In a battery of twenty 21700 cells, five groups of four in series, this plate links one group to the next. It lies on the flat ends of eight cells, four columns of two at 22.7 mm pitch both ways, and is spot-welded to each with a pair of electrodes. Four of these ends are plus poles, 11 mm across; round them the can's rim is minus, and the cell's sleeve and an insulating ring keep the plate off it. The next plate begins with the column after these, and the cell holder's rails leave 34.6 mm of height and stand 1.2 mm proud. At some plates a 1 mm sensing lead is soldered on midway between the second and third columns, and runs back between the cells. The protection board allows 15 A. The pack is dry; 40,000 plates are used a year.

Welding and current pull in opposite directions: a resistive sheet welds easily but warms up. Nickel silver 0.3 mm thick serves both. Between two groups, 45 mm apart, it has about 1.5 milliohm, so 15 A costs a third of a watt.

The plate is 82.1 × 32 mm. That reaches past the centres of all eight cell ends, leaves 8.7 mm to the next plate in the row and fits between the rails.

At each cell a slot of 8 × 1.5 mm separates the two weld spots, so the welding current can't go straight across the sheet. Some still flows round the slot's ends, but that way is longer, and more of the current passes through the cell's end. The slots lie along the plate, in line with the working current, and hardly narrow its path.

A 6 mm hole at the middle lets the sensing lead through and gives it an edge to be soldered to; the other two gaps have the same hole. Everything is flat, so one stroke pierces and blanks it. The burrs all lie on one side, which must face away from the cells: a burr that cuts through the insulation at a plus pole shorts the cell.

The model, in FreeCAD:

```python
"""Bus plate."""

import FreeCAD as App
import Part
from FreeCAD import Vector

CELL_PITCH = 22.7
BUS_T = 0.3
BUS_H = 32
BUS_R = 2
BUS_SLOT = (8, 1.5)
BUS_HOLE = 6


def bus_length(columns):
    return (columns - 1) * CELL_PITCH + 14


def slot(length, width, height):
    r = width / 2
    a = length / 2 - r
    edges = [
        Part.LineSegment(Vector(-a, -r, 0), Vector(a, -r, 0)).toShape(),
        Part.Arc(Vector(a, -r, 0), Vector(a + r, 0, 0), Vector(a, r, 0)).toShape(),
        Part.LineSegment(Vector(a, r, 0), Vector(-a, r, 0)).toShape(),
        Part.Arc(Vector(-a, r, 0), Vector(-a - r, 0, 0), Vector(-a, -r, 0)).toShape(),
    ]
    return Part.Face(Part.Wire(edges)).extrude(Vector(0, 0, height))


columns = 4

length = bus_length(columns)
plate = Part.makeBox(length, BUS_H, BUS_T, Vector(-length / 2, -BUS_H / 2, 0))
corners = [e for e in plate.Edges if e.BoundBox.ZLength > BUS_T / 2]
plate = plate.makeFillet(BUS_R, corners)

cuts = []
for i in range(columns):
    x = (i - (columns - 1) / 2) * CELL_PITCH
    for y in (-CELL_PITCH / 2, CELL_PITCH / 2):
        cuts.append(slot(*BUS_SLOT, BUS_T).translated(Vector(x, y, 0)))
for i in range(columns - 1):
    x = (i - (columns - 2) / 2) * CELL_PITCH
    cuts.append(Part.makeCylinder(BUS_HOLE / 2, BUS_T, Vector(x, 0, 0)))

result = plate.cut(cuts)
Part.show(result)
```
